The user starts a window robot, or makes it let go of the glass, with one large key on top. This part carries the thumb's push to a small switch. Heights are in mm from the pane.

- It slides in a fixed collar from z 71.9 to 75.1. The collar's bore is a five-sided outline with corners (±12.5, -8.3), (±15.5, 0.5) and (0, 9.5), rounded at 5, 5 and 10, then drawn in by 1.4.
- The switch is central below it, on a board at z 66.2. Its body is 6 x 6 and reaches z 69.7; its plunger is 3.5 across and reaches z 71.2 when free. It has 1.3 of travel, takes 5 N to press and has a return spring.
- The key must not rattle, must be found by touch, and must not come out upward.
- It should work when pressed off centre, with wet fingers.

A moulded ABS cap does the whole job, because the switch already has a return spring.

The stem is 0.2 mm smaller than the collar's bore on each side. Its top stands at z 75.3, 0.2 mm above the collar, with its edge rounded at 0.4 mm. A flange 1.1 mm thick below the collar stops it from coming out.

A central post, 2.5 mm across at its end, reaches down to z 70.9. It holds the plunger 0.3 mm down, so the spring keeps the flange against the collar and the key can't rattle. That leaves 1 mm of travel for the thumb. Presses near the key's ends are still to be tested.

The cap is hollow, with a 1.6 mm top and side walls of about 1.3 mm. This keeps the visible face even. A solid post would be 2.6 mm thick where it meets the top, over 1.6 times the top's own thickness, and would leave a sink mark in the middle of the key. So the post is a cross of two ribs, each 0.9 mm thick where it meets the top, or 0.56 of the top's thickness. The gate is on the hidden flange.

The part in FreeCAD (millimetres):

```python
"""Power button. z = 0 is the pane; the zero point of the outline, on the switch's axis, is at x = 0, y = 52.5."""

import math
import FreeCAD as App
import Part
from FreeCAD import Vector

DRAFT = 0.6  # degrees, on the stem's outer sides; the hollow and the post have 1
PANEL_Z = 73
BUTTON_Y = 52.5
BUTTON_TOP = 75.3
RIM_W = 1.4
BUTTON_CORNERS = [(-12.5, -8.3), (12.5, -8.3), (15.5, 0.5), (0, 9.5), (-15.5, 0.5)]
BUTTON_RADII = [5, 5, 5, 10, 5]
BUTTON_PLAY = 0.2
FLANGE_T = 1.1
POST_W = 2.6  # across the post, where it meets the top
POST_RIB_T = 0.9  # thin beside the 1.6 of the top, against a sink mark
SWITCH_H = 5
SWITCH_PRELOAD = 0.3  # of its 1.3 of travel; it keeps the button against the rim
PANEL_BOARD_Z = 64.6
BOARD_T = 1.6


def drafted(plan, grow, z0, z1, draft=DRAFT):
    """Extrudes a plan that is a function of its own offset from z0, narrowing toward z1."""
    lean = abs(z1 - z0) * math.tan(math.radians(draft))
    return Part.makeLoft([plan(z0, grow), plan(z1, grow - lean)], True, True)


def button_plan(z, grow=0.0):
    corners = [Vector(x, BUTTON_Y + y, z) for x, y in BUTTON_CORNERS]
    arcs = []
    for i, (corner, radius) in enumerate(zip(corners, BUTTON_RADII)):
        back = corners[i - 1] - corner
        ahead = corners[(i + 1) % len(corners)] - corner
        back.normalize()
        ahead.normalize()
        inward = back + ahead
        inward.normalize()
        center = corner + inward * (radius / math.sin(back.getAngle(ahead) / 2))
        r = radius + grow  # the offset keeps the centers of the arcs
        arcs.append((
            center + Vector(-back.y, back.x, 0) * r,
            center - inward * r,
            center + Vector(ahead.y, -ahead.x, 0) * r,
        ))
    edges = []
    for i, (start, middle, end) in enumerate(arcs):
        edges.append(Part.Arc(start, middle, end).toShape())
        edges.append(Part.LineSegment(end, arcs[(i + 1) % len(arcs)][0]).toShape())
    return Part.Wire(edges)


def post_plan(z, grow=0.0):
    """A cross of two ribs, on the switch's axis."""
    w, t = POST_W / 2 + grow, POST_RIB_T / 2 + grow
    points = [(w, -t), (w, t), (t, t), (t, w), (-t, w), (-t, t),
              (-w, t), (-w, -t), (-t, -t), (-t, -w), (t, -w), (t, -t), (w, -t)]
    return Part.makePolygon([Vector(x, BUTTON_Y + y, z) for x, y in points])


board, flange, under = PANEL_BOARD_Z + BOARD_T, PANEL_Z - FLANGE_T, BUTTON_TOP - 1.6
button = Part.Face(button_plan(flange - FLANGE_T)).extrude(Vector(0, 0, FLANGE_T))
button = button.fuse(drafted(button_plan, -RIM_W - BUTTON_PLAY, flange, BUTTON_TOP))
button = button.makeFillet(0.4, [e for e in button.Edges if e.CenterOfMass.z > BUTTON_TOP - 0.01])
button = button.cut(drafted(button_plan, -RIM_W - BUTTON_PLAY - 1.3, flange - FLANGE_T, under, 1))
button = button.fuse(drafted(post_plan, 0, under, board + SWITCH_H - SWITCH_PRELOAD, 1))

result = button
Part.show(result)
```
